- Flexible spine over the index finger of a rehabilitation glove, and upper jaw of its bend sensor. The jaw stands open on a straight finger and rolls on to a hump as it bends.
- Datum: base-knuckle axis; x sideways, y to the tip, z up. Other joints at y 46 and 69. They bend 90, 110 and 80 degrees, and back by 45, 0 and 5, about axes that dip 17 degrees toward +x.
- Rear: swivels on a 5.2 mm collar at (4.1, −21.2, 10.0), whose axis leans 5 degrees toward +x and 2 degrees forward. A bar lies 0.4 mm above the strip there; its front edge passes 6 mm ahead of the collar's axis and slants 18 degrees to x, further forward toward −x.
- Saddle: flat top at z 13.5, y 7.5 to 15.5, for bonding. Brass posts of 2.6 mm at x ±3.5, y 11. The hump ahead starts at 29 degrees, radius 25.
- Two 3.6 mm cloth tabs rise at x ±3.5, y 15.
- Fingertip keeper: headed 2.4 mm peg at y 82.5, z 8.1, in a channel 6.6 mm wide from y 80.3. The peg hangs from a bar 1.8 mm thick, whose round front end is centred at y 87.1, z 9.6; the strip's end turns back over it. Thick fingers need 13 mm more length.
- Resistance: 0.1 N m at most at a joint.
- 100 a year.

From saddle to fingertip the straight path is 65 mm. In a fist, 190 degrees of bend at about 9 mm radius add 30 mm. Sheet that doesn't stretch must store that length, so the jaw rises 48 mm at 39 degrees and a web falls steeply from its crease. Together they hold about 98 mm. A rear arch does the same over the base knuckle.

The jaw starts 10 degrees steeper than the hump, which keeps the fork open at rest.

The strip is 1 mm TPU sheet, a rubber of 95 Shore A, laser-cut 14.5 mm wide. It is heat-set, because a cold 2 mm fold would stay strained by 25%.

Two 4 mm windows at the root pass the cloth tabs and leave 6.5 mm of width, so the strip hinges there. Its resistance at each joint is still to be tested. Holes of 2.8 mm clear the brass posts.

The 6 mm tang has four holes at 4.5 mm pitch. The three spare ones let out 13.5 mm.

CAD program (CadQuery, mm):

```python
"""Index strip."""

import math
import cadquery as cq

ARCH_R, ARCH_CROWN = 150, 0.4
STUD_HOLE = 5.4
STRIP_W, STRIP_T = 14.5, 1
TAB, RISE, FALL, SEAT, JAW, DROP, END = range(7)  # a strip's flats
FOLD_R, JAW_ANGLE = 2, 39
SEAT_L = 8.5  # the flat from the arch's heel to the jaw's root, which is bonded to the saddle
WINDOW_W, WINDOW_R, WINDOW_BACK, WINDOW_UP = 4, 0.4, 1.2, 2.8  # two in the root: they make it a hinge, and the electrodes' tabs come up through them
TANG_W, TANG_HOLE, TANG_PITCH, TANG_SPARE = 6, 2.5, 4.5, 3  # the strip's end is buttoned under the keeper
TANG_PEG_Y, TANG_TURN_Y, TANG_TURN_R = -1.5, 3.1, 1.5  # its spare holes go round the keeper's bar and are tucked in above
BUTTON_Y = 74.5
INDEX_BUTTON = -32.5
TAB_DROP, TAB_PLAY = 0.4, 0.2  # from the bar to the tab, and from each layer to the next
SEAT_H = 5
TIP_KEEPER_L = 7.4
PEG_H = 1.2
PEG_HEAD_T = 1
TANG_Z = PEG_HEAD_T + PEG_H / 2
STRAP_T = 1
TERMINAL_X = 3.5
TERMINAL_Y = -4
INSERT_D = 2.6

# The index finger
KNUCKLE, SPLAY, DIP, ROLL = (-39.5, 94, -15), 18, 2, -17
RADII, ROOT, KEEPER = (8.5, 6.5), 15, 84
OUT, HEADING, RISE_ANGLE, CROWN, FALL_ANGLE = 9.5, 17, 90, 7.2, 62
WEB_JAW, WEB_FALL, WEB_HOLLOW = 48, 83, 22

X, Y, Z = (1, 0, 0), (0, 1, 0), (0, 0, 1)


def pos(x, y, z=0):
    return cq.Location((x, y, z))


def turn(axis, angle):
    return cq.Location((0, 0, 0), axis, angle)


def on_arch(along, y, lift=0):
    """A frame on the underside of the arched bar over the tab, so far along it from its crown."""
    return pos(0, y, ARCH_CROWN - ARCH_R) * turn(Y, math.degrees(along / ARCH_R)) * pos(0, 0, ARCH_R + lift)


def leaves():
    """The middle planes of a strip's flats, from the tab to the tang, and the radii of the folds between them."""
    digit_frame = pos(*KNUCKLE) * turn(Z, SPLAY) * turn(X, -DIP) * turn(Y, ROLL)
    tab_frame = on_arch(INDEX_BUTTON, BUTTON_Y, -TAB_DROP) * turn(Z, HEADING)
    tab = digit_frame.inverse * tab_frame * pos(0, 0, -STRIP_T / 2)
    rise = tab * pos(0, OUT) * turn(X, RISE_ANGLE)
    seat = pos(0, ROOT, RADII[0] + SEAT_H + STRIP_T / 2)
    fall = seat * pos(0, -SEAT_L) * turn(X, -FALL_ANGLE)
    jaw = seat * turn(X, JAW_ANGLE)
    drop = jaw * pos(0, WEB_JAW) * turn(X, -JAW_ANGLE - WEB_FALL)
    end = pos(0, KEEPER - TIP_KEEPER_L / 2, RADII[1] + TANG_Z)
    return [cq.Plane(frame) for frame in (tab, rise, fall, seat, jaw, drop, end)], (FOLD_R, CROWN, FOLD_R, FOLD_R, FOLD_R, WEB_HOLLOW)


def fold(a, b, radius, steps=8):
    """The bend that runs from one flat into the next, square or slanting."""
    along, angle = a.zDir.cross(b.zDir).normalized(), a.zDir.getAngle(b.zDir)
    radius = math.copysign(radius, along.dot(a.xDir))
    high_a, high_b = [leaf.origin.dot(leaf.zDir) + radius for leaf in (a, b)]
    centre = (b.zDir.cross(along) * high_a + along.cross(a.zDir) * high_b) * (1 / math.sin(angle))
    enters, exits = [
        [(side * STRIP_W / 2 - (centre - leaf.origin).dot(leaf.xDir)) / along.dot(leaf.xDir) for side in (-1, 1)]
        for leaf in (a, b)
    ]
    normals = [
        a.zDir * math.cos(angle * k / steps) + along.cross(a.zDir) * math.sin(angle * k / steps)
        for k in range(steps + 1)
    ]
    rulings = [
        [centre - normal * radius + along * (u + (v - u) * k / steps) for u, v in zip(enters, exits)]
        for k, normal in enumerate(normals)
    ]
    return math.degrees(angle), radius, rulings, normals


def section(ruling, normal):
    """The strip's cross-section on a ruling of a fold."""
    left, right = ruling
    across = right - left
    plane = cq.Plane((left + right) * 0.5, across, across.cross(normal))
    return cq.Workplane(plane).rect(across.Length, STRIP_T)


def tang():
    """From the keeper's rear face past its peg, round its bar and back"""
    origin = flats[END].origin
    peg, bar = TIP_KEEPER_L / 2 + TANG_PEG_Y, TIP_KEEPER_L / 2 + TANG_TURN_Y
    path = (
        cq.Workplane("YZ", origin=origin)
        .lineTo(bar, 0)
        .threePointArc((bar + TANG_TURN_R, TANG_TURN_R), (bar, 2 * TANG_TURN_R))
        .lineTo(0, 2 * TANG_TURN_R)
        .wire()
    )
    strap = cq.Workplane("XZ", origin=origin).rect(TANG_W, STRAP_T).sweep(path)
    line = path.val()
    for k in range(TANG_SPARE + 1):
        share = (peg + k * TANG_PITCH) / line.Length()
        plane = cq.Plane(line.positionAt(share), X, line.tangentAt(share).cross(cq.Vector(X)))
        strap = strap.cut(
            cq.Workplane(plane).workplane(offset=-1.2 * STRAP_T).circle(TANG_HOLE / 2).extrude(2.4 * STRAP_T)
        )
    return strap


flats, radii = leaves()
bends = [fold(a, b, radius) for a, b, radius in zip(flats, flats[1:], radii)]
square_end = [(-STRIP_W / 2, 0), (STRIP_W / 2, 0)]

# The flats
strip = cq.Workplane()
for k, leaf in enumerate(flats):
    rear, front = square_end, square_end
    if k > TAB:
        rear = [leaf.toLocalCoords(p).toTuple()[:2] for p in bends[k - 1][2][-1]]
    if k < END:
        front = [leaf.toLocalCoords(p).toTuple()[:2] for p in bends[k][2][0]]
    strip = strip.union(
        cq.Workplane(leaf)
        .workplane(offset=-STRIP_T / 2)
        .polyline(rear + front[::-1])
        .close()
        .extrude(STRIP_T)
    )

# The tab's round end and its buttonhole
strip = strip.union(
    cq.Workplane(flats[TAB])
    .workplane(offset=-STRIP_T / 2)
    .moveTo(-STRIP_W / 2, 0)
    .threePointArc((0, -STRIP_W / 2), (STRIP_W / 2, 0))
    .close()
    .extrude(STRIP_T)
)
strip = strip.cut(
    cq.Workplane(flats[TAB]).workplane(offset=-STRIP_T).circle(STUD_HOLE / 2).extrude(2 * STRIP_T)
)

# The seat's holes for the brass posts
strip = strip.cut(
    cq.Workplane(flats[SEAT])
    .workplane(offset=-STRIP_T)
    .pushPoints([(-TERMINAL_X, TERMINAL_Y), (TERMINAL_X, TERMINAL_Y)])
    .circle((INSERT_D + TAB_PLAY) / 2)
    .extrude(2 * STRIP_T)
)

# The folds: only the arch's crown is slanting
for k, (angle, radius, rulings, normals) in enumerate(bends):
    if k == RISE:
        wires = [section(ruling, normal).val() for ruling, normal in zip(rulings, normals)]
        bend = cq.Workplane(obj=cq.Solid.makeLoft(wires))
    else:
        bend = section(rulings[0], normals[0]).revolve(
            angle, (0, radius, 0), (math.copysign(1, radius), radius, 0)
        )
    strip = strip.union(bend)

strip = strip.union(tang())

# The windows in the jaw's root
for leaf, rear, front in (
    (flats[SEAT], -WINDOW_BACK, WINDOW_UP / 2),
    (flats[JAW], -WINDOW_BACK / 2, WINDOW_UP),
):
    middle = (rear + front) / 2
    windows = (
        cq.Sketch()
        .push([(-TERMINAL_X, middle), (TERMINAL_X, middle)])
        .rect(WINDOW_W, front - rear)
        .reset()
        .vertices()
        .fillet(WINDOW_R)
    )
    strip = strip.cut(
        cq.Workplane(leaf).workplane(offset=-STRIP_T).placeSketch(windows).extrude(2 * STRIP_T)
    )

result = strip
```
